- First gear of a robot's wheel drive, on the motor's shaft. It must turn three times as fast as its mate.
- Mate: 42 teeth, module 1.25, 20 degrees, profile shift +0.05, face 7.5 mm wide, centre distance 35.56 mm.
- Shaft: 8 mm, with a 2 × 2 × 8 mm key that stands out to 4.8 mm from the axis.
- A spacer above and a retaining ring below hold it along the shaft.
- The motor is lifted out with the pinion on it, through a 24 mm hole.
- Stall torque 2.6 N m, up to 5,676 rpm, reversing, open to dust, greased.
- 400 a year.

Three to one against 42 teeth means 14, and the centre distance then asks for a profile shift of +0.4. That also helps: 14 unshifted teeth would be undercut, and about +0.18 is enough to prevent it. The tips come to 21 mm, which passes the 24 mm hole.

At stall the teeth carry 2.6 / 0.00875 = 297 N. Each tooth here works three times as often as one on the mate, in dust, so the pinion is 16MnCr5 with a hard case. The face is 9.5 mm wide, 1 mm over the mate on each side, so small errors in height don't narrow the contact.

The keyway reaches 5 mm from the axis and leaves 2.6 mm of steel below the tooth roots. The blank is turned, keywayed, hobbed and hardened; the 8 mm bore is ground last to remove the distortion.

The model, in build123d:

```python
"""Drive pinion."""

import math
from collections import namedtuple
from build123d import *

Gear = namedtuple("Gear", "teeth module shift width backlash")
KEY_W = 2
KEYWAY_TO = 5
EDGE = 0.3
DRIVE_MODULE = 1.25
PRESSURE = 20
DRIVE_PINION = Gear(14, DRIVE_MODULE, 0.4, 9.5, 0.1)
MOTOR_SHAFT_D = 8


def polar(r, angle, centre=(0, 0)):
    return centre[0] + r * math.cos(math.radians(angle)), centre[1] + r * math.sin(math.radians(angle))


def tan(angle):
    return math.tan(math.radians(angle))


def tip_d(gear):
    return gear.module * (gear.teeth + 2 + 2 * gear.shift)


def stepped(z, *rounds, inside=False, edge=EDGE):
    """Rounds (diameter, z of its top) stacked from z, with every outer corner chamfered."""
    way, points = -1 if inside else 1, []
    for k, (d, top) in enumerate(rounds):
        for level, other, toward in ((z, k - 1, 1), (top, k + 1, -1)):
            step = way * (d - rounds[other][0]) / 2 if 0 <= other < len(rounds) else math.inf
            c = min(edge, step / 2)
            points += [(d / 2 - way * c, level), (d / 2, level + toward * c)][::toward] if c > 0 else [(d / 2, level)]
        z = top
    return points


def bored(z, *rounds, edge=EDGE):
    return stepped(z, *rounds, inside=True, edge=edge)


def toothed(gear, z, top):
    """A gear's rim, whose corners stay sharp for the hob."""
    return [(tip_d(gear) / 2, z), (tip_d(gear) / 2, top)]


DRIVE_PINION_BLANK = toothed(DRIVE_PINION, 0, DRIVE_PINION.width), bored(0, (MOTOR_SHAFT_D, DRIVE_PINION.width))


def half_section(outer, inner=None):
    inner = inner or [(0, outer[0][1]), (0, outer[-1][1])]
    return Plane.XZ * Face(Wire.make_polygon([*outer, *reversed(inner)]))


def involute(radius, base):
    angle = math.acos(min(base / radius, 1))
    return math.tan(angle) - angle


def tooth_gaps(gear, z=0):
    """The gaps of an involute spur gear, with a tooth on +x."""
    m, pitch = gear.module, gear.teeth * gear.module / 2
    base, root, tip = pitch * math.cos(math.radians(PRESSURE)), pitch - m * (1.25 - gear.shift), tip_d(gear) / 2 + 0.2 * m
    gap = m * (math.pi / 2 - 2 * gear.shift * tan(PRESSURE)) + gear.backlash
    half = lambda r: math.degrees(gap / (2 * pitch) - involute(pitch, base) + involute(r, base))
    start = max(base, root + 0.25 * m)
    flank = [(r, half(r)) for r in (start + (tip - start) * (k / 5) ** 1.5 for k in range(6))]
    with BuildSketch(mode=Mode.PRIVATE) as one:
        with BuildLine():
            left, right = (Spline([polar(r, side * a) for r, a in flank]) for side in (1, -1))
            corner = 0.55 * flank[0][1]
            ThreePointArc(polar(root, -corner), (root, 0), polar(root, corner))
            for side, edge in ((1, left), (-1, right)):
                Bezier(polar(root, side * corner), polar(root, side * 0.95 * flank[0][1]), edge @ 0)
            ThreePointArc(left @ 1, (tip, 0), right @ 1)
        make_face()
    return Sketch([Pos(0, 0, z) * Rot(0, 0, (k + 0.5) * 360 / gear.teeth) * one.face() for k in range(gear.teeth)])


with BuildPart() as pinion:
    revolve(half_section(*DRIVE_PINION_BLANK), Axis.Z)
    with BuildSketch():
        Rectangle(KEYWAY_TO, KEY_W, align=(Align.MIN, Align.CENTER))
    extrude(amount=DRIVE_PINION.width, mode=Mode.SUBTRACT)
    extrude(tooth_gaps(DRIVE_PINION), DRIVE_PINION.width, dir=(0, 0, 1), mode=Mode.SUBTRACT)

result = pinion.part
```
